A hand lever locks each arm of a folding drone open; 2,000 a year are needed. Sizes are for the shut position, from the lever's pin: x outboard, y toward the arm, z along the pin.

- Pin: 12 mm, 30 long. A stud of 6 mm, 8 across flats, screws into its middle from inboard and pulls it inboard with 3.5 kN.
- Seat on the arm: hardened, 30 wide, its floor 16 mm inboard of the pin. From y = -0.6 toward the arm it is flat; on the other side it is hollowed to a 12.2 mm radius.
- Rest: a rib at y = 9, from x = 24 to 57, 26 wide. A switch in it at x = 40 must see metal within 0.4 mm of the rest.
- Safety catch: a tongue 7.6 wide at x = 62 to 63.5 comes up from the rib, and its barb hooks outboard, 1.2 mm clear of the surface y = 0.
- The lever must stay shut by itself, open 90°, and need about 100 N of hand force.
- It works in rain and dust.

The lever has to pull 3.5 kN by hand and then stay put, so it is an over-centre cam. I mill it from 7075-T6 and anodise it.

The cam has a 12 mm radius and sits 4 mm off the pin. When the foot lies on the rib it is 8° past dead centre, so the stud's pull holds it shut. Near dead centre, friction at cam and pin takes about 3,500 N × 0.15 × (12 + 6) mm = 9.5 N m. To open, the cam must also turn back over dead centre, which adds 3,500 N × 4 mm × sin 8° = 1.9 N m and makes 11.4 N m. With the handle 100 mm long that is 114 N at the tip, a little over the 100 N asked. The 0.15 needs grease on cam and pin, at assembly and at each service; dry, at 0.3, the lever would take about 210 N.

A 10 mm slot clears the stud and leaves two 10 mm cheeks on the pin. The end of the slot stops the open lever on the stud. A 13 mm window lets the safety tongue through to hook over the lever's back. That is the handle's weakest section: 5 N m on about 9 x 7 mm gives 68 MPa.

The lever is 30 mm wide at the cam and narrows to 22 mm for the hand.

The model, in CadQuery:

```python
"""Latch lever. About its pin. The cam has passed dead centre when the foot lies on the arm's rib; the safety catch then hooks through the window."""

import math
import cadquery as cq

HEAD_L = 95
LATCH_V = -45
LATCH_W = 30
LATCH_SLOT = 10
LUG_L = 16
CAM_SEAT_T = 6
LEVER_PIN_D = 12
CAM_R, CAM_E, CAM_PAST = 12, 4, 8
CAM_U = LUG_L + CAM_SEAT_T + CAM_R + CAM_E * math.cos(math.radians(CAM_PAST))
LEVER_L = 100
STUD_AF = 8
RIB_V = -36
SAFETY_H = 6.5


def sin(degrees):
    return math.sin(math.radians(degrees))


def cos(degrees):
    return math.cos(math.radians(degrees))


def polar(r, degrees, about=(0, 0)):
    return (about[0] + r * cos(degrees), about[1] + r * sin(degrees))


def outline(plane, corners):
    """An open line on plane through corners (x, y, radius) that run anticlockwise."""
    points = [cq.Vector(c[0], c[1], 0) for c in corners]
    line = cq.Workplane(plane)
    for k, corner in enumerate(corners):
        r = corner[2] if len(corner) > 2 else 0
        come = (points[k] - points[k - 1]).normalized()
        go = (points[(k + 1) % len(points)] - points[k]).normalized()
        turn = math.atan2(come.cross(go).z, come.dot(go))
        run = r * abs(math.tan(turn / 2))
        start, end = points[k] - come * run, points[k] + go * run
        line = line.lineTo(start.x, start.y) if k else line.moveTo(start.x, start.y)
        if r:
            inward = cq.Vector(0, 0, 1).cross(come + go).normalized()
            middle = points[k] + inward * math.copysign(r / math.cos(turn / 2) - r, turn)
            line = line.threePointArc((middle.x, middle.y), (end.x, end.y))
    return line


def oblong(x0, x1, y0, y1, r=0):
    return [(x0, y0, r), (x1, y0, r), (x1, y1, r), (x0, y1, r)]


SLOT_FLOOR = LATCH_V + STUD_AF / 2 / cos(30)  # less LATCH_V, it is half the stud's width across corners; the lever's slot ends there
LEVER_FOOT, LEVER_BACK = RIB_V - LATCH_V, 0  # from the lever's pin: its underside on the rib, and its back under the safety catch
LEVER_WINDOW = (HEAD_L + SAFETY_H - CAM_U - 16, HEAD_L + SAFETY_H - CAM_U + 0.3)

cam, half, grip = polar(CAM_E, 180 + CAM_PAST), LATCH_W / 2, 11

side = (
    outline("XY", [(cam[0], cam[1] - CAM_R), (6, cam[1] - CAM_R, 10), (40, LEVER_BACK, 30), (72, LEVER_BACK, 30), (LEVER_L, 5, 1.5), (LEVER_L, 10, 1.5), (56, 7, 6), (50, LEVER_FOOT, 6),
                   (12, LEVER_FOOT, 10), (2, cam[1] + CAM_R, 6), (cam[0], cam[1] + CAM_R)])
    .threePointArc((cam[0] - CAM_R, cam[1]), (cam[0], cam[1] - CAM_R))
    .close()
    .extrude(half, both=True)
)
plan = (
    outline("XZ", [(-20, -half), (14, -half, 20), (50, -grip, 20), (LEVER_L, -grip, 3), (LEVER_L, grip, 3), (50, grip, 20), (14, half, 20), (-20, half)])
    .close()
    .extrude(20, both=True)
)
slot = outline("XZ", oblong(-30, SLOT_FLOOR - LATCH_V, -LATCH_SLOT / 2, LATCH_SLOT / 2, 4.5)).close().extrude(20, both=True)  # its end stops the open lever
window = outline("XZ", oblong(*LEVER_WINDOW, -6.5, 6.5, 2.2)).close().extrude(20, both=True)
pin = cq.Workplane("XY").circle(LEVER_PIN_D / 2).extrude(LATCH_W, both=True)

lever = side.intersect(plan).cut(slot).cut(window).cut(pin)

result = lever
```
